In a servo's third reduction, one wheel must pass close beside the output shaft and take heavy tooth loads. We need 100,000 a year.

- Driver: hardened pinion, 10 teeth, module 0.4, 20 degrees, shift +0.38, at 9.25 mm centres. Reduction 36:10.
- Torque at stall is 0.9 N m. Speed is 222 rpm, in grease.
- Output shaft: 6.4 mm across, 10.75 mm from this wheel's axis. It must never be touched.
- The wheel drives a hardened pinion on its own axis. That pinion's end has 11 teeth, module 0.5, shift +0.4, root 4.65 mm across with hobbed fillets. The tips are ground to 6.0 mm over 2.2 mm, up to a shoulder, and bevelled by 0.15 mm at the end that enters the wheel.
- Axial room between the output wheel and the cover's bush is 2.7 mm, and the gears float 0.2 mm.

The teeth carry 0.9 N m / 7.2 mm = 125 N. On a face 2.2 mm wide, with a form factor of 0.3, that is 125 / (2.2 × 0.4 × 0.3) = 470 MPa, so the wheel is case-hardened 16MnCr5.

The output shaft leaves a radius of 7.55 mm. Teeth with a shift of -0.25 and full height would reach 7.5 mm. Shortening the addendum to 0.75 modules brings them to 7.4 mm and the gap to 0.15 mm.

A hardened hole cannot yield to a hardened stub. It therefore grips only where the stub is ground: 5.98 mm on 6.0 mm tips. The flanks have 0.02 mm of play, and the hole's inner teeth stop 0.2 mm short of the pinion's root, clear of its fillets. Should the grip ever slip, the flanks still drive.

The bevel on the stub's end, 5.7 mm across at its start, leads the tips into the 5.98 mm grip. The hole's conical mouth is 5.35 mm across and bevels only its inner teeth, so that they enter the pinion's gaps easily.

The part in FreeCAD (millimetres):

```python
"""Third wheel."""

import math
import FreeCAD as App
import Part
from FreeCAD import Vector


class Gear:
    """Involute spur teeth."""

    def __init__(self, module, teeth, shift=0, addendum=1, pressure=20, backlash=0.02):
        self.module = module
        self.teeth = teeth
        self.shift = shift
        self.addendum = addendum
        self.pressure = pressure
        self.backlash = backlash

    @property
    def pitch_r(self):
        return self.module * self.teeth / 2

    @property
    def tip_r(self):
        return self.pitch_r + self.module * (self.addendum + self.shift)

    @property
    def root_r(self):
        return self.pitch_r - self.module * (1.25 - self.shift)


THIRD_WHEEL = Gear(0.4, 36, -0.25, addendum=0.75, backlash=0.04)
THIRD_PINION = Gear(0.5, 11, 0.4)
THIRD_W = 2.2
THIRD_STUB_D = 6
STUB_LEAD_IN = 0.15
HARD_STUB_PRESS = 0.02
HARD_FLANK_PLAY, HARD_ROOT_GAP = 0.02, 0.2  # the hardened wheel grips the ground tips only, clear of flanks and root fillets


def toothed(gear, tip_r=None, root_r=None):
    """The outline of a gear, with a tooth on +x."""
    tip_r, root_r = tip_r or gear.tip_r, root_r or gear.root_r
    pressure = math.radians(gear.pressure)
    base_r = gear.pitch_r * math.cos(pressure)
    thick = gear.module * (math.pi / 2 + 2 * gear.shift * math.tan(pressure)) - gear.backlash

    def half_angle(r):
        roll = math.acos(min(base_r / r, 1))
        return thick / (2 * gear.pitch_r) + math.tan(pressure) - pressure - math.tan(roll) + roll

    def at(r, angle):
        return Vector(r * math.cos(angle), r * math.sin(angle), 0)

    pitch, flank, edges = 2 * math.pi / gear.teeth, (root_r, (root_r + tip_r) / 2, tip_r), []
    for middle in (k * pitch for k in range(gear.teeth)):
        rise = [at(r, middle - half_angle(r)) for r in flank]
        fall = [at(r, middle + half_angle(r)) for r in reversed(flank)]
        crest = [rise[-1], at(tip_r, middle), fall[0]]
        gap = [fall[-1], at(root_r, middle + pitch / 2), at(root_r, middle + pitch - half_angle(root_r))]
        edges += [Part.Arc(*points).toShape() for points in (rise, crest, fall, gap)]
    return Part.Face(Part.Wire(edges))


def socket(pinion, stub_d, tip_press, flank_press, root_gap):
    """Teeth, outer and inner radius of the hole that takes a pinion's stubs."""
    teeth = Gear(pinion.module, pinion.teeth, pinion.shift, pinion.addendum, pinion.pressure,
                 pinion.backlash + flank_press)
    return teeth, (stub_d - tip_press) / 2, pinion.root_r + root_gap


THIRD_SOCKET = socket(THIRD_PINION, THIRD_STUB_D, HARD_STUB_PRESS, -HARD_FLANK_PLAY, HARD_ROOT_GAP)
gear = THIRD_WHEEL
width = THIRD_W
hole = THIRD_SOCKET

wheel = toothed(gear).extrude(Vector(0, 0, width))
wheel = wheel.cut(toothed(*hole).extrude(Vector(0, 0, width)))
mouth = Part.makeCone(hole[2] + STUB_LEAD_IN, 0, hole[2] + STUB_LEAD_IN)
wheel = wheel.cut(mouth)

result = wheel
Part.show(result)
```
